The face mask of our robot head is held at the brow and needs support in the middle as well. Your part ties it to a flat bracket below and behind the eyes.

Measure from the mask's front centre line, x rearward and z up from a level 5.5 mm above the eyes' centres. The mask is creased along that line, front and back. From the crease its back falls away to each side in a shallow curve of 596 mm radius: 4.1 mm behind the datum at the centre, 7.5 mm at 13.5 mm out. Two M3 screws come through it at z = -22, square to the surface; their axes leave the mask's back 12.5 mm either side of the centre. The bracket's top is at z = -58.5, with M3 threaded inserts at x = 55, 5 mm either side of centre.

The moving eyes own the space behind x = 16 and above a line from z = -23 there to z = -27 at x = 45. Expect up to 12 N up or down at the mask when the mouth jams. It should weigh little. Two a year, indoors.

The two fixings are about 48 mm apart fore and aft and 36 mm in height, with the eyes in the corner between them. An angle that ran down behind the mask and then back would be longer, so the stay slopes directly from one fixing to the other, underneath the eyes.

At the top is a pad, 36 mm wide and 9 mm high. Its front is cut to the mask's curve so that the screws do not bend the mask, and it is about 7 mm thick at the screws, to hold two M3 inserts set square to the surface. From there a sloping neck narrows to a foot 20 mm wide, 15 mm long underneath and 3.5 mm thick, with two clearance holes for screws into the bracket.

It is printed in PLA at 25 % infill, which keeps it light. It stands on its foot, with supports under the neck and a brim.

CAD program (build123d, mm):

```python
"""Nose stay. It ties the middle of the mask to the eye bracket."""

from math import cos, radians, sin, sqrt
from build123d import *

M3_CLEAR = 3.4
INSERT_D = 4
INSERT_HOLE_L = 5.5
INSERT_MOUTH = 4.6
FACE_X = 138
FACE_R = 600
FACE_SWEEP = 13.5
MASK_T = 4
NOSE_SCREW = (13.5, -22)
MASK_PAD = 7  # what the mask is screwed to is this thick
BRACKET_Z = -58.5
STAY_X, STAY_SCREW_Y, STAY_FOOT_L, STAY_FOOT_W, STAY_FOOT_T, STAY_PAD_W, STAY_PAD_H = 55, 5, 13, 20, 3.5, 36, 9


def holes(places, d, depth, mouth=0, point=False):
    """Holes that go in against the z of each place, with a 90 degree mouth of that diameter and a drill's point."""
    top = [(mouth / 2, 0), (d / 2, (d - mouth) / 2)] if mouth else [(d / 2, 0)]
    with BuildPart(mode=Mode.PRIVATE) as drill:
        turned([(0, 0), *top, (d / 2, -depth), (0, -depth - 0.3 * d * point)])
    with Locations(*places):
        add(drill.part, mode=Mode.SUBTRACT)


def both(y):
    return (-y, y)


def mirrored(half):
    """An outline from its half at +y, given as (x, y)."""
    return half + [(x, -y) for x, y in reversed(half) if y]


def outline(points, plane=Plane.XY):
    with BuildSketch(plane) as sketch:
        with BuildLine():
            Polyline(*points, close=True)
        make_face()
    return sketch.sketch


def turned(profile):
    """Revolves a half section of (radius, z) about z."""
    revolve(outline(profile, Plane.XZ), Axis.Z)


def face_x(y, depth=0):
    """How far the mask's front, or a face that deep behind it, lies behind the crease."""
    return FACE_R * cos(radians(FACE_SWEEP)) - sqrt((FACE_R - depth) ** 2 - (abs(y) + FACE_R * sin(radians(FACE_SWEEP))) ** 2)


def behind_face(depth):
    """In plan, all that lies more than depth behind the mask's front."""
    with BuildSketch() as sketch:
        with BuildLine():
            for side in both(1):
                ThreePointArc(*[(face_x(y, depth), side * y) for y in (0, 35, 70)])
            Polyline((face_x(70, depth), -70), (FACE_X, -70), (FACE_X, 70), (face_x(70, depth), 70))
        make_face()
    return sketch.sketch


def on_face(spots, depth=0):
    """Places square to the mask, left and right, for each (y, z)."""
    places = []
    for y, z in spots:
        for side in both(1):
            normal = Vector(face_x(y) - FACE_R * cos(radians(FACE_SWEEP)), side * (y + FACE_R * sin(radians(FACE_SWEEP))), 0) / FACE_R
            places.append(Plane(Vector(face_x(y), side * y, z) - normal * depth, x_dir=(0, 0, 1), z_dir=normal).location)
    return places


def mask_inserts(spot):
    """Holes for two inserts, in a face that bears on the mask."""
    holes([at * Rot(0, 0, 45) for at in on_face([spot], MASK_T - 0.2)], INSERT_D, INSERT_HOLE_L + 0.2, INSERT_MOUTH + 0.4)


toe, heel = STAY_X - STAY_FOOT_L / 2, STAY_X + STAY_FOOT_L / 2
low, high, pad = NOSE_SCREW[1] - STAY_PAD_H / 2, NOSE_SCREW[1] + STAY_PAD_H / 2, face_x(NOSE_SCREW[0], MASK_T + MASK_PAD)
with BuildPart() as stay:
    side = [(heel, BRACKET_Z), (heel, BRACKET_Z + STAY_FOOT_T), (toe + 1, BRACKET_Z + STAY_FOOT_T), (pad, low + 3), (pad, high), (0, high), (0, low), (pad - 3, low), (toe - 2, BRACKET_Z)]
    extrude(outline(side, Plane.XZ), STAY_PAD_W / 2, both=True)
    plan = [(0, STAY_PAD_W / 2), (pad, STAY_PAD_W / 2), (toe - 8, STAY_FOOT_W / 2), (heel, STAY_FOOT_W / 2)]
    extrude(outline(mirrored(plan)), 100, both=True, mode=Mode.INTERSECT)
    extrude(behind_face(MASK_T), 100, both=True, mode=Mode.INTERSECT)
    mask_inserts(NOSE_SCREW)
    holes([Pos(STAY_X, y, BRACKET_Z + STAY_FOOT_T) for y in both(STAY_SCREW_Y)], M3_CLEAR, STAY_FOOT_T)

result = stay.part
```
